Design the turning screw of a 30 kN jack. Heights count from the top of the wheel hub that drives it and carries it.

Below zero: the hub has a 22 mm bore, 62 mm long, with a 2.8 mm deep keyway for a 6 x 6 x 45 key centred at -28. A locknut M20x1.5, 16 mm high, clamps the hub from below. A closing plug lies at -82.

Above zero: a 32 mm lip seal runs between +8 and +15, and the gearbox ends at +21. A bronze nut, DIN 103 Tr 30x6 7H right-handed, 45 mm long with a 24 mm bore, must travel 245 mm upward from there and go on from the top. The upper end runs in the customer's 20 mm bearing, which needs a shoulder and 30 mm of length and gives side support only.

Loads are 45 kN at rest, pushing or pulling, and 62 Nm when turning. The thread is open to workshop dust. Quantity: 2,000 a year.

A long, slim shaft with a coarse thread is turned from C45 bar, and the thread is chased against the tailstock. C45 can also be hardened locally: only the 32 mm seal track is, so that the lip and dust don't groove it. The track and the 21.98 mm wheel seat are then ground.

A shoulder at zero passes downward load to the hub. Upward load hangs on the M20x1.5 stud, the weakest section: 45,000 / 272 mm² = 165 N/mm². The stud ends at -79, 3 mm above the plug.

The thread starts from a relief 22.6 mm across and 6 mm wide, just below its 23 mm root, so the tool enters freely. It runs up to +322, enough for 245 mm of travel, the nut's 45 mm and the 21 mm below, with 11 mm to spare. There it ends square as the bearing's shoulder, since a full ring would stop the nut from going on. The 20 mm tip, 30 mm long, passes through the nut's 24 mm bore.

The model, in CadQuery:

```python
"""Lifting screw."""

from math import radians, tan
import cadquery as cq

BREAK, CHAMFER, THREAD_CHAMFER, CENTRE_D = 0.5, 1, 2, 5  # of turned pieces; centre holes have 60 degrees
HUB_PLAY = 0.02
KEY_GRIP = 0.03
UNDERCUT_W = 2
UNDERCUT_R = 0.5
TR_D, TR_PITCH, TR_ANGLE, TR_ROOT_D, TR_ROOT_W = 30, 6, 30, 23, 2  # DIN 103 Tr 30x6 7e, right-handed
COLLAR_H = 21
RELIEF_D = 22.6
RELIEF_W = 6
THREAD_TOP = 322
TIP_D, TIP_L = 20, 30  # takes the machine's ISO 15 bearing 6204
SEAT_D, SEAT_L, SEAT_UNDERCUT_D, STUD_L, RUN_OUT, SEAL_TRACK_D, SEAL_TRACK_H = 22, 62, 21.6, 17, 3, 32, 16
LOCKNUT_M = 20
WHEEL_KEY = 6
WHEEL_KEY_L = 45
WHEEL_KEY_DEPTH = 3.5
WHEEL_KEY_Z = -28
SCREW_END, SCREW_TOP, THREAD_START = -SEAT_L - STUD_L, THREAD_TOP + TIP_L, COLLAR_H + RELIEF_W // 2


def turned(outline):
    """Revolves a half section of (diameter, z) points about Z."""
    return cq.Workplane("XZ").polyline([(d / 2, z) for d, z in outline]).close().revolve(360, (0, 0, 0), (0, 1, 0))


def thread_groove(root_d, open_d, root_w, angle, lead):
    """One right-handed turn of a trapezoidal groove, from +X at z = 0."""
    open_w = root_w + abs(open_d - root_d) * tan(radians(angle / 2))
    helix = cq.Wire.makeHelix(lead, lead, root_d / 2)
    return (
        cq.Workplane("XZ")
        .polyline([(root_d / 2, -root_w / 2), (open_d / 2, -open_w / 2), (open_d / 2, open_w / 2), (root_d / 2, root_w / 2)])
        .close()
        .sweep(cq.Workplane(obj=helix), isFrenet=True)
    )


def centre_hole(z):
    """Half section of the centre hole in a shaft's end at z"""
    depth = CENTRE_D / 2 / tan(radians(30))
    return [(0, z - depth if z > 0 else z + depth), (CENTRE_D, z)]


SCREW_STUD = [(LOCKNUT_M - 2 * CHAMFER, SCREW_END), (LOCKNUT_M, SCREW_END + CHAMFER), (LOCKNUT_M, RUN_OUT - SEAT_L)]
SCREW_SEAT = [(SEAT_D - 2 * BREAK, RUN_OUT - SEAT_L), (SEAT_D - HUB_PLAY, RUN_OUT - SEAT_L + CHAMFER), (SEAT_D - HUB_PLAY, -UNDERCUT_W)]
SCREW_COLLAR = [(SEAT_UNDERCUT_D, -UNDERCUT_W / 2), (SEAT_UNDERCUT_D, 0), (SEAL_TRACK_D - BREAK, 0), (SEAL_TRACK_D, BREAK), (SEAL_TRACK_D, SEAL_TRACK_H)]
SCREW_RELIEF = [(TR_D, COLLAR_H - THREAD_CHAMFER), (RELIEF_D, COLLAR_H),
                (RELIEF_D, COLLAR_H + RELIEF_W), (TR_D, COLLAR_H + RELIEF_W + THREAD_CHAMFER)]
SCREW_TIP = [(TR_D, THREAD_TOP - CHAMFER), (TR_D - 2 * CHAMFER, THREAD_TOP), (TIP_D, THREAD_TOP),
             (TIP_D, SCREW_TOP - CHAMFER), (TIP_D - 2 * CHAMFER, SCREW_TOP)]

groove = thread_groove(TR_ROOT_D, TR_D + 1, TR_ROOT_W, TR_ANGLE, TR_PITCH)
thread = (
    cq.Workplane("XY")
    .pushPoints([(0, 0, z) for z in range(THREAD_START, THREAD_TOP + TR_PITCH, TR_PITCH)])
    .eachpoint(lambda loc: groove.val().moved(loc))
)
screw = (
    turned(centre_hole(SCREW_END) + SCREW_STUD + SCREW_SEAT + SCREW_COLLAR + SCREW_RELIEF + SCREW_TIP + centre_hole(SCREW_TOP)[::-1])
    .edges("%CIRCLE")
    .filter(lambda e: abs(e.Center().z) < 0.1)
    .sort(lambda e: e.radius())[0]
    .fillet(UNDERCUT_R)
    .cut(thread)
)

# Keyway for the wheel
keyway = (
    cq.Workplane("YZ", origin=(SEAT_D / 2 - WHEEL_KEY_DEPTH, 0, 0))
    .center(0, WHEEL_KEY_Z)
    .slot2D(WHEEL_KEY_L, WHEEL_KEY - KEY_GRIP, 90)
    .extrude(WHEEL_KEY)
)

result = screw.cut(keyway)
```
